One removable upper skin a year covers the electronics housing of a flooded underwater vehicle. Bands 25 mm wide, of 140.02 mm inside radius, clamp its ends, middles 985 mm apart; frames of 135.95 mm radius support it there and at 207.5 and 842.5 mm from the aft one, these two with 76 mm gaps at the crown. From that band's middle, along the crown: a lifting pad 20 mm across at 0 and 985 mm; a clamp 78 mm wide with a 2 kg modem at 211 mm, on two M5 screws 12 degrees either side; a flasher at 517 mm, with a 10 mm stem and a 54 mm foot. The modem's two cables go below at 51 and 458 mm, the second 7 degrees to port. Leads carry 19 mm plugs. Two floats hang below its ends. Sun may warm it by 30 degrees; craning adds 2 g.

At almost a metre, heat governs the fit. ABS grows about 2.7 mm over this length for 30 degrees, so I make the shell 982 mm long: 1.5 mm is free at each end under the bands. The notches for the lifting pads need such room too: 21 mm round, they would clear the pads by 0.5 mm, but each end grows by 1.35 mm, so the shell would jam between the pads. Each notch is therefore a slot 24 mm long and 21 mm wide, centred on its band's middle, which leaves 2 mm. It is 4 mm sheet, cut flat and bent hot over a half-round form, then painted; a laminating mould for one shell would cost more than the shell.

The modem's clamp just spans the gap in the frame at 207.5 mm, so its weight comes down on the frame's edges and the sheet needs no stiffener. Its screws pass slots of 8 x 5.5 mm.

Plugs decide the other openings. The cable slots are 21 mm wide, 30 and 44 mm long. The flasher gets a keyhole: its plug drops through a 21 mm hole, the lead slides along a 6 mm slot, and the stem seats in a 10.5 mm hole. All three lie under the flasher's foot. Both ends are notched for the lifting pads, and ten 3 mm vents run along the starboard shoulder.

CAD program (build123d, mm):

```python
"""Mid deck shell."""

import math
from typing import NamedTuple
from build123d import *

DOWN = (0, 0, -1)
PITCH = {3: 0.5, 4: 0.7, 5: 0.8, 6: 1, 8: 1.25, 10: 1.5}
CLEAR = {3: 3.4, 4: 4.5, 5: 5.5, 6: 6.6, 8: 9}


class Bore(NamedTuple):
    """A drilled hole; tap and thread are the size and length of its thread."""
    at: tuple
    along: tuple
    d: float
    depth: float
    tap: float = 0
    thread: float = 0
    pitch: float = 0
    sink: float = 0
    ream: bool = False
    flat: bool = False


def tapped(spots, along, size, thread, depth=0, pitch=0, sink=0):
    pitch = pitch or PITCH[size]
    return [Bore(at, along, round(size - pitch + 0.03, 1), depth or thread + 3 * pitch, size, thread, pitch, sink) for at in spots]


def pair(x, y, z):
    return [(x, y, z), (-x, y, z)]


HULL_R = 140
SHELL_T = 4
SEAM = 0.2
END_GAP = 1.5  # room under the bands for the shells to grow in the sun
BAND_X = (888, 1345, 2330, 3120)
TAIL_X, AFT_X, FORE_X, BOW_X = BAND_X
FRAME_T = 15
FACE = FRAME_T / 2
TUNNEL_REACH = 86.5
TUNNEL_X = (TAIL_X + FACE + TUNNEL_REACH, BOW_X - FACE - TUNNEL_REACH)
LOG_X, CAMERA_X = 1456, (2256, 2725)
HOUSING_X = (1560, 2180)
PLUG_WAY, LEAD_SLOT = 21, 6  # a finished lead passes a hole that takes its 19 mm plug, or is laid into an open slot
VENT_D = 6
PIN_VENT_D, PIN_VENT_ANGLE, PIN_VENT_X = 3, 129, (1456, 1688, 1743, 1791, 1816, 1841, 2031, 2057, 2083, 2222)
RAIL_ANGLES = (213, 327)
EYE_PAD = (20, 6)
PAD_HOLE = EYE_PAD[0] + 1
EYE_NOTCH_L = EYE_PAD[0] + 4  # 2 mm free lengthwise, for each end of the mid deck shell grows by 1.35 mm
BALLAST, BALLAST_PITCH = (300, 20, 12), 100  # four bars, 2 kg in water, that come out for a payload
BALLAST_SPOTS = [(sum(HOUSING_X) / 2 + x, 270 + a) for x in (-152, 152) for a in (-5, 5)]
BALLAST_HOLES = tapped(pair(BALLAST_PITCH, 0, 0), DOWN, 5, BALLAST[2] + 2)
CELL_FLOAT_T = 146
DROP_X, DROP_OVAL = FORE_X + FACE + CELL_FLOAT_T, (44, 45)
KEEL_LAMP_X = 72
KEY_X = 1212
KEY_ANGLE = 113
KEY_L = 42
KEY_W = 19
SADDLE_X = 1556
SADDLE_SPLAY = 12
FLASHER_X, DECK_SLOT_X, DECK_SLOT_ANGLE = 1862, (1396, 1803), 83
CHARGE_X = 2665
CHARGE_ANGLE = 346
CHARGE_D = 44
MOUTH_OVAL, LOG_OVAL, WELL_OVAL, LAMP_OVAL = (55, 59), (86, 82), (54, 58), (22, 23)  # half length, half width
EYE_NOTCHES = [(x, 90, EYE_NOTCH_L, PAD_HOLE) for x in (AFT_X, FORE_X)]
RAIL_NOTCHES = [(x, a, 9, 9) for x in (AFT_X, FORE_X) for a in RAIL_ANGLES]
MOUTHS = [[(x, a, MOUTH_OVAL) for a in (0, 180)] for x in TUNNEL_X]
DECK_VENTS = [(x, 90, VENT_D, VENT_D) for x in (TAIL_X + 24, AFT_X - 40, FORE_X + 40, CAMERA_X[1], BOW_X - 24)]
DECK_WAYS = [(DECK_SLOT_X[0], 90, 30, PLUG_WAY), (DECK_SLOT_X[1], DECK_SLOT_ANGLE, 44, PLUG_WAY)]
FLASHER_KEYHOLE = [(FLASHER_X, 90, 10.5, 10.5), (FLASHER_X - 8, 90, 16, LEAD_SLOT), (FLASHER_X - 16, 90, PLUG_WAY, PLUG_WAY)]  # under the flasher's foot
SHELLS = {
    "aft deck": (TAIL_X, AFT_X, 90, MOUTHS[0], EYE_NOTCHES[:1] + DECK_VENTS[:2] + [(KEY_X, KEY_ANGLE, KEY_L + 1, KEY_W + 1)]),
    "aft keel": (TAIL_X, AFT_X, 270, MOUTHS[0], RAIL_NOTCHES[:2]),
    "mid deck": (AFT_X, FORE_X, 90, [], EYE_NOTCHES + FLASHER_KEYHOLE + DECK_WAYS + [(x, PIN_VENT_ANGLE, PIN_VENT_D, PIN_VENT_D) for x in PIN_VENT_X]
                 + [(SADDLE_X, 90 + a, 8, CLEAR[5]) for a in (-SADDLE_SPLAY, SADDLE_SPLAY)]),
    "mid keel": (AFT_X, FORE_X, 270, [(LOG_X, 270, LOG_OVAL), (CAMERA_X[0], 270, WELL_OVAL)],
                 RAIL_NOTCHES + [(x + h.at[0], a, 7, CLEAR[5]) for x, a in BALLAST_SPOTS for h in BALLAST_HOLES]),
    "fore deck": (FORE_X, BOW_X, 90, MOUTHS[1], EYE_NOTCHES[1:] + DECK_VENTS[2:]),
    "fore keel": (FORE_X, BOW_X, 270, MOUTHS[1] + [(DROP_X, 270, DROP_OVAL), (CAMERA_X[1], 270, WELL_OVAL), (CHARGE_X, CHARGE_ANGLE, (CHARGE_D / 2, CHARGE_D / 2 + 1))]
                  + [(DROP_X + x, 270, LAMP_OVAL) for x in (-KEEL_LAMP_X, KEEL_LAMP_X)], RAIL_NOTCHES[2:]),
}


def oval(half_length, half_width, start=90):
    """An opening along z whose edge stands square to a shell bent about x."""
    spread = math.tan(math.asin(half_width / HULL_R))
    with BuildPart() as part:
        for z in (start, HULL_R + 2):
            with BuildSketch(Plane.XY.offset(z)):
                Circle(half_length)
                scale(by=(1, z * spread / half_length, 1))
        loft(ruled=True)
    return part.part


name = "mid deck"

start, end, crown, ovals, slots = SHELLS[name]
with BuildPart() as part:
    with BuildSketch(Plane.YZ.offset(END_GAP)):
        Circle(HULL_R)
        Circle(HULL_R - SHELL_T, mode=Mode.SUBTRACT)
        split(bisect_by=Plane.ZX.offset(SEAM))
    extrude(amount=end - start - 2 * END_GAP)
    for x, angle, size in ovals:
        opening = oval(*size)
        with Locations(Pos(x - start, 0, 0) * Rot(angle - crown, 0, 0)):
            add(opening, mode=Mode.SUBTRACT)
    for x, angle, length, width in slots:
        with BuildSketch(Pos(x - start, 0, 0) * Rot(angle - crown, 0, 0) * Pos(0, 0, HULL_R)):
            SlotOverall(length, width) if length > width else Circle(width / 2)
        extrude(amount=2 * SHELL_T, both=True, mode=Mode.SUBTRACT)

result = part.part
```
